Bare aluminium fingertips let painted cubes slip, so each finger of a small robot gripper needs a soft cover. That makes 6,000 covers a year.
- The fingertip is flat and 2 mm thick. With y = 0 where the cover ends, its outline runs through (7.4, 0), (2.8, 18.5), (0.5, 20), (-1.9, 18.7), (-6.7, 9.5) and (-7.2, 0) mm. The back is slightly convex.
- The straight edge from (-1.9, 18.7) to (-6.7, 9.5) does the gripping. The jaws leave about 0.6 mm for each cover there.
- The fingertip has a 4 mm through hole at (0.5, 7.3).
- Each finger presses with 0.7 N, or 2.1 N at stall, on cubes of 30 g.
- Pupils fit and replace it by hand, without glue, and it must not creep off in use.

Friction and stretch are both wanted, and silicone gives both. The cover is a closed pocket, moulded round a flat core that leaves through the mouth.

It holds in two ways. The pocket is 0.4 mm smaller than the finger in outline and in thickness, so it goes on stretched. Inside, a bead on each face drops into the finger's 4 mm hole. The beads are 0.6 mm high and taper from 3.8 to 3.2 mm, so they find the hole easily and pull out of the core.

As moulded, the outside stands 0.4 mm off the finger's outline. The moulded wall is 0.6 mm there, since the pocket is undersize. The flat faces don't meet in the jaws and keep a wall of 0.8 mm. Outer edges are rounded to 0.3 mm, less than the 0.4 mm radius of the outline's corners.

The jaws set that wall. On the finger it stretches to about 0.56 mm, which fits the 0.6 mm for each cover. With the outside 0.6 mm off the outline, the stretched wall would be about 0.75 mm, some 0.15 mm more than the room, and the covers would meet before the fingers are shut.

With a friction coefficient of 0.5, two fingers at 0.7 N hold 0.7 N; the cube weighs 0.29 N.

The model, in build123d:

```python
"""Tip cover. The mouth lies on y = 0, and the finger goes in along +y."""

from build123d import *

MODULE, TEETH = 2, 11
PIVOT_X = MODULE * TEETH / 2
FINGER_T = 2
TIP_WALL = 0.6
TIP_GRIP = 0.4  # the cover is stretched over the finger
TIP_HOLE, TIP_HOLE_AT, TIP_BEAD = 4, (-3, 43), 0.6  # two beads in the cover catch in this hole
JAW = TIP_WALL - PIVOT_X  # the gripping edge, from the pivot
BLADE_BACK = [(11, 22), (6.4, 40), (-6.2, 54)]
BLADE_NOSE = [(-8.9, 54.2), (JAW, 51.9)]
BLADE_THROAT = [(JAW, 41.5), (-4.9, 23), (-7.9, 8.8)]
TIP_SEAT = Pos(0, 36.3, FINGER_T / 2) * Rot(0, 0, 28)  # the mouth of the tip cover, on the finger
UP = (Align.CENTER, Align.CENTER, Align.MIN)
STANDING = (Align.CENTER, Align.MIN)


def at(point, axis, x_dir=None):
    return Plane(point, x_dir=x_dir, z_dir=axis).location


def blade():
    """A finger without its teeth, shut; the pivot is the origin and the other finger lies at -x."""
    with BuildSketch() as face:
        with BuildLine():
            Polyline(BLADE_THROAT[-1], (-7, 5), (0, 0), (BLADE_BACK[0][0], 0.5), BLADE_BACK[0])
            ThreePointArc(*BLADE_BACK)
            ThreePointArc(BLADE_BACK[-1], *BLADE_NOSE)
            Line(BLADE_NOSE[-1], BLADE_THROAT[0])
            ThreePointArc(*BLADE_THROAT)
        make_face()
    return face.sketch


with BuildSketch() as tip:
    add(TIP_SEAT.inverse() * Pos(0, 0, FINGER_T / 2) * blade())
with BuildPart() as cover:
    with BuildSketch():
        add(tip.sketch)
        offset(amount=TIP_WALL - TIP_GRIP / 2)  # the pocket is undersize, so the wall between the jaws is TIP_WALL
        Rectangle(40, 40, align=STANDING, mode=Mode.INTERSECT)
    extrude(amount=FINGER_T / 2 + TIP_WALL, both=True)
    fillet([edge for face in cover.faces().filter_by(Axis.Z) for edge in face.edges() if edge.center().Y > 0.1], 0.3)
    with BuildSketch():
        add(tip.sketch)
        offset(amount=-TIP_GRIP / 2)
    extrude(amount=(FINGER_T - TIP_GRIP) / 2, both=True, mode=Mode.SUBTRACT)
    bead = (TIP_SEAT.inverse() * Pos(*TIP_HOLE_AT, FINGER_T / 2)).position
    with Locations(*[at((bead.X, bead.Y, side * (FINGER_T - TIP_GRIP) / 2), (0, 0, -side)) for side in (1, -1)]):
        Cone(TIP_HOLE / 2 - 0.1, TIP_HOLE / 2 - 0.4, TIP_BEAD, align=UP)

result = cover.part
```
